Between a small motor and a robot's drive wheel there are three spur stages. This part takes the motor's motion and passes it to the second stage.

Heights are from the mounting face of the gear case.
- It turns on a fixed 2 mm steel pin. The pin's boss, 4.6 mm across, ends at 3.6 mm; the cover's boss begins at 9.4 mm. The case floor is at 1.8 mm.
- Input: brass pinion, module 0.5, 11 teeth, profile shift +0.35, at 2.2 to 6.2 mm, centres 14.75 mm apart. Reduction 48:11.
- Output: nylon wheel, module 0.6, 44 teeth, profile shift −0.35, at 5.8 to 8.9 mm, centres 16.8 mm apart. Reduction 44:12.
- About 1,070 rpm; peak torque 0.043 N·m.
- Light grease at assembly only.
- Two per robot, 200,000 a year.

Acetal runs well on steel with little grease and wears well against both brass and nylon. Moulding makes both sets of teeth in one piece, so no joint has to carry torque.

The ratios set 48 and 12 teeth. Twelve teeth would be undercut, so the small gear is shifted out by 0.35 module. The large one is shifted in by the same amount, which keeps its centre distance.

At the peak the small teeth carry 43 / 3.6 = 12 N. Over the 3.1 mm in mesh that is about 21 MPa, which acetal takes.

The large gear is 3 mm wide and starts at 2.4 mm, below the top of the pin's boss. I therefore recess its underside by 5.2 mm across, and the bore starts at 3.8 mm. The gear ends at 9.2 mm, which leaves 0.4 mm of end play. The bore is 2.15 mm, with a chamfer to find the pin.

The model, in CadQuery:

```python
"""First cluster gear."""

from math import acos, cos, degrees, pi, radians, sin, tan
import cadquery as cq

BOSS = {2.2: 5, 2.9: 6}


def polar(r, angle):
    return r * cos(radians(angle)), r * sin(radians(angle))


SHIFT = 0.35
PIN_D = 2
ARM_PINS = (0.6, 2.2)
WHEEL_STAGES = ((0.5, 11, 48), (0.6, 12, 44), (0.7, 12, 42))


def bore(d, z0, z1):
    return cq.Workplane("XY", origin=(0, 0, z0)).circle(d / 2).extrude(z1 - z0)


def lead_in(d, mouth, size=0.3):
    """Chamfers the mouth of a hole that runs up from there."""
    return cq.Workplane(obj=cq.Solid.makeCone(d / 2 + size, d / 2 - 0.1, size + 0.1, pnt=cq.Vector(0, 0, mouth)))


def backlash(module):
    return 0.16 * module


def teeth(stage, wheel, z):
    """The involute outline of a stage's pinion or wheel, with a tooth on +x. Small pinions are shifted out, their wheels in."""
    module, count = stage[0], stage[2 if wheel else 1]
    shift = 0 if stage[1] >= 17 else -SHIFT if wheel else SHIFT
    pitch, pressure = module * count / 2, radians(20)
    base, root, tip = pitch * cos(pressure), pitch + module * (shift - 1.25), pitch + module * (shift + 1)
    thick = module * (pi / 2 + 2 * shift * tan(pressure)) - backlash(module) / 2

    def half(r):
        roll = acos(min(base / r, 1))
        return degrees(thick / (2 * pitch) + tan(pressure) - pressure - tan(roll) + roll)

    radii = (root, (max(root, base) + tip) / 2, tip)
    outline = cq.Workplane("XY", origin=(0, 0, z))
    for k in range(count):
        rise, fall = ([polar(r, 360 * k / count + way * half(r)) for r in radii] for way in (-1, 1))
        outline = outline.lineTo(*rise[0]) if k else outline.moveTo(*rise[0])
        outline = outline.threePointArc(rise[1], rise[2]).lineTo(*fall[2]).threePointArc(fall[1], fall[0])
    return outline.close()


stages = WHEEL_STAGES[:2]
wheel_z = (2.4, 5.4)
pinion_z = (5.4, 9.2)
hub_z = (ARM_PINS[0] + 3.2, 9.2)

result = (
    teeth(stages[0], True, wheel_z[0]).extrude(wheel_z[1] - wheel_z[0])
    .union(teeth(stages[1], False, pinion_z[0]).extrude(pinion_z[1] - pinion_z[0]))
    .cut(bore(BOSS[2.2] + 0.2, 0, hub_z[0]))  # room for the boss of its pin
    .cut(bore(PIN_D + 0.15, *hub_z))
    .cut(lead_in(PIN_D + 0.15, hub_z[0]))
)
```
